- Carries the back of a ceramic washbasin on the wall.
- Datum: the wall's face, on the centreline, at the level of the bearing surfaces.
- The basin rests through two rubber pads, 48 mm across, centred 193.5 mm left and right and 40 mm out from the wall. Both must lie at one level.
- The basin's lower edge is 3 mm above the datum, so nothing may rise higher at the wall.
- Behind up to 23 mm of tile and board there is timber 38 mm thick, from 192 mm below the datum to 94 mm above.
- Worst load: 1,500 N down on either pad.
- Damp and splashes, but out of sight.
- 2,000 a year, at low cost.

Two separate brackets would have to be levelled against each other on site. One piece, 457 mm long, brings both arms to one height. Out of sight, mild steel S235 with black powder coat is enough; it is laser cut and bent once, with no tooling of its own.

The arms are 70 mm wide and 72 mm long, so each pad lies fully on the flat. Between them the sheet is cut away to 16 mm below the top. The sheet is 5 mm thick: with 1,500 N at 40 mm, the upright behind an arm sees 1,500 × 37.5/(70 × 5²/6) = 193 MPa against a yield of 235 MPa.

The back is 70 mm high, with three countersunk holes for 5 mm screws behind each arm. Two of the three lie 42 mm above the lower edge, where they resist tipping best: 1,500 × 40/(2 × 42) = 710 N each.

The model, in FreeCAD:

```python
"""Bracket. . Its back is y = 0, the top of its arms z = 0."""

import math

import FreeCAD as App
import Part
from FreeCAD import Vector

BRACKET_L, BRACKET_H, BRACKET_T, ARM_W, ARM_L, BRACKET_SCREW = 457, 70, 5, 70, 72, 5
BRACKET_NOTCH = 16
BRACKET_CORNER = 5
ARM_X = (BRACKET_L - ARM_W) / 2
BRACKET_HOLES = [(side * (ARM_X + dx), z) for side in (-1, 1) for dx, z in ((-20, -28), (20, -28), (0, -54))]

bend = 2 * BRACKET_T

notch = Part.makeBox(
    BRACKET_L - 2 * ARM_W, ARM_L, 2 * BRACKET_NOTCH, Vector(ARM_W - BRACKET_L / 2, -ARM_L, -BRACKET_NOTCH)
)
notch = notch.makeFillet(
    BRACKET_T, [e for e in notch.Edges if abs(e.Vertexes[0].Y - e.Vertexes[1].Y) > 1e-6]
)


def point(y, z):
    return Vector(-BRACKET_L / 2, y, z)


def bend_arc(radius):
    mid = -bend + radius * math.sqrt(0.5)
    return Part.Arc(point(-bend, radius - bend), point(mid, mid), point(radius - bend, -bend)).toShape()


arm = Part.makePolygon(
    [point(-bend, 0), point(-ARM_L, 0), point(-ARM_L, -BRACKET_T), point(-bend, -BRACKET_T)]
)
plate = Part.makePolygon(
    [point(-BRACKET_T, -bend), point(-BRACKET_T, -BRACKET_H), point(0, -BRACKET_H), point(0, -bend)]
)
profile = Part.Wire([*arm.Edges, bend_arc(bend - BRACKET_T), *plate.Edges, bend_arc(bend)])
bracket = Part.Face(profile).extrude(Vector(BRACKET_L, 0, 0)).cut(notch)

# the corners at the ends of the arms and at the bottom of the plate
corners = []
for edge in bracket.Edges:
    start, end = edge.Vertexes[0].Point, edge.Vertexes[-1].Point
    middle = (start + end) * 0.5
    at_end = abs(middle.y + ARM_L) < 1e-6 or abs(middle.z + BRACKET_H) < 1e-6
    if at_end and abs(start.x - end.x) < 1e-6:
        corners.append(edge)
bracket = bracket.makeFillet(BRACKET_CORNER, corners)

head_r = BRACKET_SCREW + 0.2
for x, z in BRACKET_HOLES:
    front = Vector(x, -BRACKET_T, z)
    hole = Part.makeCylinder((BRACKET_SCREW + 0.5) / 2, 2 * BRACKET_T, front, Vector(0, 1, 0))
    head = Part.makeCone(head_r, 0, head_r, front, Vector(0, 1, 0))
    bracket = bracket.cut(hole).cut(head)

result = bracket
Part.show(result)
```
